In a robot vacuum, clean air from the filter must reach a fan that lies ahead and to the left. Datum: the robot's centre on the floor, x left, y rearward, z up. The air arrives through a port in an upright panel, x −30 to 30 and z 48.6 to 58, whose foam gasket wants a flat end at y = 47.8. It leaves downward into the fan's 28 mm inlet at (38, −62); a foam ring on the fan wants a flat face at z = 47. A separate flat lid will close the top at z = 58, under the main board. The battery box fills the space right of x = −15 and ahead of y = −21 up to z 53, and the roller motor ends at x = −34. The fan pulls up to 4,000 Pa. Quantity: 200,000 a year.

Only 11 mm of height is free, so the duct has to be wide and flat. I mould it as an open tray in ABS, which is cheap, stiff and easy to weld to a lid. With the top open, the mould draws straight and needs no core through the bend.

The channel inside is 9.4 mm high. It starts 60 mm wide, matching the port, and slants left past the battery box to about 36 mm at the fan. Corner radii of 10 to 30 mm turn the air gently. The end is rounded about the 28 mm hole in the floor, with 5.4 mm of flat underside left beside it for the fan's gasket to press on.

Walls and floor are 1.6 mm. At 4,000 Pa the widest floor strip sees 0.004 × 60.4² / 8 = 1.8 N·mm per mm of width, or 4.3 MPa, which is little for ABS. The rear end is cut off flat at y = 47.8 for its gasket. The walls draft 0.6°, and the inside corner at the floor is rounded 0.8 mm.

CAD program (build123d, mm):

```python
"""Suction duct."""

import math
from build123d import *

CUT = Mode.SUBTRACT
DRAFT = 0.6
FAN_AT = (38, -62)
DUCT_Z = (47, 58)
DUCT_WALL = 1.6
DUCT_END = 47.8


def polar(r, angle, at=(0, 0)):
    return at[0] + r * math.cos(math.radians(angle)), at[1] + r * math.sin(math.radians(angle))


def bearing_of(a, b):
    return math.degrees(math.atan2(b[1] - a[1], b[0] - a[0]))


def outline(points, z=0.0, r=0.0):
    """A polygon at height z; a point's third number, or r, rounds its corner."""
    if sum(a[0] * b[1] - a[1] * b[0] for a, b in zip(points, [*points[1:], points[0]])) < 0:
        points = points[::-1]
    spots, corners, edges = [Vector(p[0], p[1], z) for p in points], [], []
    for k, at in enumerate(spots):
        radius = points[k][2] if len(points[k]) > 2 else r
        u, v = (spots[k - 1] - at).normalized(), (spots[(k + 1) % len(spots)] - at).normalized()
        half = math.radians(u.get_angle(v)) / 2
        run = radius / math.tan(half)
        corners.append((at + u * run, at + (u + v).normalized() * (radius / math.sin(half) - radius), at + v * run) if radius else (at,))
    for corner, following in zip(corners, [*corners[1:], corners[0]]):
        if len(corner) > 1:
            edges.append(Edge.make_three_point_arc(*corner))
        edges.append(Edge.make_line(corner[-1], following[0]))
    return Face(Wire(edges))


def disc(r, at=(0, 0), z=0.0):
    return Face(Wire.make_circle(r, Plane((at[0], at[1], z))))


def inset(points, by):
    """The corners (x, y, radius) of an anticlockwise outline, moved inward."""
    moved = []
    for a, (x, y, r), c in zip([points[-1], *points], points, [*points[1:], points[0]]):
        way_in = bearing_of(a, (x, y))
        turn = (bearing_of((x, y), c) - way_in + 180) % 360 - 180
        moved.append((*polar(by / math.cos(math.radians(turn / 2)), way_in + turn / 2 + 90, (x, y)), r - by * math.copysign(1, turn)))
    return moved


def across(points, x, r=0.0):
    """A section (y, z) at x; it extrudes toward +x."""
    return Plane.YZ.offset(x) * outline(points, r=r)


def level_edges(body, z):
    """The edges that lie at height z."""
    return body.edges().filter_by(lambda edge: all(abs((edge @ t).Z - z) < 1e-4 for t in (0, 0.4, 1)))


SUCTION = [(31.8, DUCT_END), (31.8, 40, 10), (57.5, -45, 30), (57.5, -81.5, 17), (18.5, -81.5, 17), (18.5, -50, 30), (-31.8, 40, 10), (-31.8, DUCT_END)]
SUCTION_TUB = [(31.8, 60, 4), *SUCTION[1:-1], (-31.8, 60, 4)][::-1]


def tub(points, top, foot, wall=0.0, mode=Mode.ADD):
    """A body that narrows downward by the draft; with a wall, the room inside it."""
    return loft([outline(inset(points, wall + (top - foot) * math.tan(math.radians(DRAFT))), foot), outline(inset(points, wall), top)], mode=mode)


(z0, z1), w = DUCT_Z, DUCT_WALL
with BuildPart() as duct:
    tub(SUCTION_TUB, z1, z0)
    with BuildPart(mode=CUT) as channel:
        tub(SUCTION_TUB, z1, z0 + w, w)
        fillet(level_edges(channel, z0 + w), w / 2)
    extrude(across([(DUCT_END - 0.1, z0), (70, z0), (70, z1), (DUCT_END, z1)], -40), 80, mode=CUT)
    extrude(disc(14, FAN_AT, z0), w, mode=CUT)

result = duct.part
```
